This part joins an exoskeleton's knee drive to the telescopic tube of the thigh, and lets a therapist set and lock the thigh's length.

- Datum: knee axis; x forward, y up the thigh.
- Tube: 22 mm sliding fit on the y axis. Its lower end stands 120 mm above the knee at the longest setting and 45 mm at the shortest.
- The tube has a slot in its back, 4.6 mm wide and 2.2 mm deep. A stop at y = 130 must run in it, to keep the tube from turning or coming out.
- Knee housing: two shells with inner faces 28 mm apart. M4 screws come from both sides at x = 20, y = 78, 126 and 174.
- Room: the knee housing is open at the back from y = 67.5 up. Its top wall, from y = 184 to 187, ends at x = 16.5 in front of the tube. At the shortest setting the swivel housing above comes down to y = 205.
- Load: 95 N m, bending fore and aft, at any length.
- Locking with hand tools, without marking the tube.
- 200 a year.

The tube must be held firmly at its longest setting, so the bore runs from y = 68 to y = 204. That leaves 84 mm of tube inside when only its end is gripped. The bore is open below, because at the shortest setting the tube passes right through.

The block is milled from 7075, 28 mm thick to fill the gap between the shells, which leaves 3 mm beside the bore. Three pads in front take the M4 threads; between them the front is cut back to a 3 mm wall to save weight.

An 80 mm saw cuts a 2 mm slit through the rear wall at the top. A lug there takes an M6 screw, which closes the bore round the tube without a point pressing on it. An M6 thread at y = 130, below the slit, holds the stop. Hard anodising protects the sliding bore.

CAD program (CadQuery, mm):

```python
"""Thigh socket. x points forward and y up the thigh from the knee."""

import cadquery as cq

LEAD_IN = 0.5
CLEAR = {3: 3.4, 4: 4.5, 5: 5.5, 6: 6.6, 8: 9}
FRAME_HALF = 14
THIGH_SLIDE_D = 22
SOCKET_FOOT, SOCKET_TOP, SOCKET_BACK, SOCKET_GUIDE = 68, 204, 17, 130  # heights above the knee; SOCKET_BACK is behind the tube's axis
SOCKET_SCREWS, SOCKET_CLAMP, CLAMP_SPOT = [(20, y) for y in (78, 126, 174)], (-23, 196), (13, 2)
SLIT, SAW_D, SOCKET_SAW = 2, 80, (-48, 180)


def outline(*corners):
    """The frame's full thickness of a polygon; a corner's third number is its radius."""
    body = (
        cq.Workplane("XY", origin=(0, 0, -FRAME_HALF))
        .polyline([(x, y) for x, y, _ in corners])
        .close()
        .extrude(2 * FRAME_HALF)
    )
    for radius in sorted({r for _, _, r in corners}):
        spots = [(x, y) for x, y, r in corners if r == radius]
        body = (
            body.edges("|Z")
            .filter(lambda e: (round(e.Center().x, 3), round(e.Center().y, 3)) in spots)
            .fillet(radius)
        )
    return body


lug = SOCKET_CLAMP[0] - 8
bays = [
    corner
    for (_, low), (_, high) in zip(SOCKET_SCREWS, SOCKET_SCREWS[1:])
    for corner in ((25, low + 5, 3), (14, low + 5, 5.5), (14, high - 5, 5.5), (25, high - 5, 3))
]
part = outline(
    (-SOCKET_BACK, SOCKET_FOOT, 1), (25, SOCKET_FOOT, 5), *bays, (25, 180, 3), (16, 180, 5.5), (16, SOCKET_TOP, 2), (lug, SOCKET_TOP, 6),
    (lug, SOCKET_TOP - 16, 6), (-SOCKET_BACK, SOCKET_TOP - 16, 5.5),
)

# the tube's bore, with its lead-in
part = part.copyWorkplane(cq.Workplane("ZX", origin=(0, SOCKET_TOP, 0))).cskHole(
    THIGH_SLIDE_D, THIGH_SLIDE_D + 2 * LEAD_IN, 90
)

# screws and clamp
top = cq.Workplane("XY", origin=(0, 0, FRAME_HALF))
part = part.copyWorkplane(top).pushPoints(SOCKET_SCREWS).hole(4)
part = part.copyWorkplane(top).pushPoints([SOCKET_CLAMP]).cboreHole(CLEAR[6], *CLAMP_SPOT)

# guide hole, from the back into the bore
part = part.cut(
    cq.Workplane("YZ", origin=(-SOCKET_BACK, SOCKET_GUIDE, 0)).circle(6 / 2).extrude(SOCKET_BACK)
)

# saw slit
part = part.cut(
    cq.Workplane("XY", origin=(0, 0, -SLIT / 2))
    .center(SOCKET_SAW[0], SOCKET_TOP)
    .slot2D(2 * (SOCKET_TOP - SOCKET_SAW[1]) + SAW_D, SAW_D, 90)
    .extrude(SLIT)
)

result = part
```
